I need one pin to serve all eight arm pivots of a toy robot, put in from above with a small hand press. Take the underside of its head as the datum and measure down.

At the chest it passes a plastic bar's hub, 7.5 mm tall with a 2.65 mm bore, and then enters an ABS boss at 7.8 mm. The boss's hole is 2.46 mm for a depth of 6 mm.

At the fender it passes an ABS fork with 2.46 mm holes. The fork's jaws are 4 and 5.5 mm thick, in either order, with a gap of 4.5 mm for the bar. The fork is 14 mm through, and nothing should stick out below.

The bar must swing freely and the pin must not turn or climb out. Lifting the toy by an arm puts up to 55 N across the pin. The pins are partly in view. That makes 1,600,000 a year.

At 1.6 million a year a headed wire pin is the natural choice, and one length for every pivot avoids mix-ups on the line.

The bores ask for 2.5 mm. The hardest case is the chest, where the pin stands out of its boss like a post: 55 N at about 4 mm gives 220 N·mm, or 220/1.53 = 144 MPa. Low-carbon heading steel, hardened somewhat by drawing, takes that.

The length is 13.6 mm. This leaves 5.8 mm in the chest boss, short of the hole's end, and 0.4 mm inside the fork's lower face.

A 4.2 mm head, 1 mm high, keeps the bar down at the chest and stops the pin on the fork. At the chest only the bar's hub would stop it, and a pin pressed home would clamp the bar. The press therefore needs a stop there that leaves the hub its 0.3 mm of play. Grip is needed only near the tip, so the knurl goes there, from 10 to 13.1 mm. That band lies in solid ABS at every pivot, and the bar always runs on plain steel. A usual knurl, 0.1 mm a side proud, would be 2.7 mm across and score the bar's 2.65 mm bore on the way in. This one is held to 2.55 to 2.62 mm over its crests: it passes that bore, and still bites at least 0.04 mm a side into the 2.46 mm holes. The tip is chamfered by 0.3 mm to start in the hole. The pin is blackened because it shows.

CAD program (CadQuery, mm):

```python
"""Bar pin, drawn without its knurl."""

import cadquery as cq

BAR_PIN = 2.5


def pin_profile(d, long):
    """Half the section of a pin: its head stands on z = 0 and its shank points down."""
    r, crown = d / 2, round(d * 0.84, 1)
    top = [(crown - 0.2, 1), (crown, 0.8), (crown, 0), (r, 0)]
    return [(0, top[0][1]), *top, (r, 0.3 - long), (r - 0.3, -long), (0, -long)]


profile = pin_profile(BAR_PIN, 13.6)  # knurled from 10 to 13.1 below the head, 2.55 to 2.62 over the crests

result = cq.Workplane("XZ").polyline(profile).close().revolve(360, (0, 0, 0), (0, 1, 0))
```
